- Ring nut that clamps a small capacitor's threaded neck in a panel, tightened by hand.
- Datum: the neck's shoulder, 15 mm across, against which the panel lies.
- Neck: 9/16-32 UN thread (14.29 mm, pitch 0.794 mm). Full thread begins 1.2 mm above the shoulder; the neck ends at 11.2 mm with a 0.5 mm chamfer.
- Panel: up to 5 mm thick, with a 14.4 mm hole. With no panel fitted, the nut should run down to the shoulder.
- A 13.2 mm flange closes the neck's end, and the nut must pass over it.
- Dry cabinet, -55 to 125 °C, beside live RF parts.
- 3,000 a year.

Fingers are the only tool, so grip decides the outside. The nut is 19.3 mm across and 6.5 mm high, with a rolled diamond knurl 0.2 mm deep, 96 teeth round in eleven staggered rows. Free-cutting brass threads and knurls cleanly, and silver plating suits it to the RF surroundings.

The thread's minor diameter is about 13.4 mm, so the nut just clears the 13.2 mm flange and can go on after it.

The neck's thread has a run-out of 1.2 mm above the shoulder. I open the nut's lower end to 14.4 mm for the same 1.2 mm, so that it can seat there when no panel is fitted. Behind a 5 mm panel this still leaves 4.5 mm of engaged thread, between five and six turns, which is ample for hand tightening. Small chamfers on both ends keep the knurl off the panel's face.

CAD program (CadQuery, mm):

```python
"""Panel nut. Diamond-knurled ring that clamps a panel against the neck's shoulder."""

from math import pi
import cadquery as cq

THREAD_D = 14.29
PANEL_HOLE = 14.4  # the neck's narrow shoulder takes a panel with this close hole, not countersunk
NUT_D = 19.3
NUT_H = 6.5
NUT_CHAMFER = 0.4
KNURL_TEETH, KNURL_ROWS, KNURL_DEPTH, KNURL_FLOOR = 96, 6, 0.2, 0.1  # rolled diamond knurl
KNURL_PITCH, KNURL_ROOT_D = (NUT_H - 2 * NUT_CHAMFER) / KNURL_ROWS, NUT_D - 2 * KNURL_DEPTH
RUNOUT_L = 1.2  # the nut clears the thread's run-out


def knurl_diamond():
    """One tooth of the knurl, on the x axis, with its foot just under the root."""
    foot, high = KNURL_ROOT_D / 2 - 0.01, (KNURL_PITCH - KNURL_FLOOR) / 2
    wide = high * pi * NUT_D / KNURL_TEETH / KNURL_PITCH
    tip = (NUT_D / 2, 0, 0)
    base = [(foot, wide, 0), (foot, 0, high), (foot, -wide, 0), (foot, 0, -high)]
    outlines = [base] + [[tip, base[i - 1], base[i]] for i in range(4)]
    faces = [cq.Face.makeFromWires(cq.Wire.makePolygon([cq.Vector(*p) for p in points], close=True))
             for points in outlines]
    return cq.Solid.makeSolid(cq.Shell.makeShell(faces))


diamond = knurl_diamond()
teeth = [
    diamond.moved(cq.Location(cq.Vector(0, 0, NUT_CHAMFER + n * KNURL_PITCH / 2), cq.Vector(0, 0, 1),
                              (n + 1) * 180 / KNURL_TEETH + i * 360 / KNURL_TEETH))
    for n in range(1, 2 * KNURL_ROWS)
    for i in range(KNURL_TEETH)
]
nut = (
    cq.Workplane("XY")
    .circle(KNURL_ROOT_D / 2)
    .extrude(NUT_H)
    .edges("%CIRCLE")
    .chamfer(NUT_CHAMFER - KNURL_DEPTH)
    .faces("<Z")
    .workplane()
    .cboreHole(THREAD_D, PANEL_HOLE, RUNOUT_L)
)

result = nut.union(cq.Workplane("XY").newObject(teeth), clean=False)
```
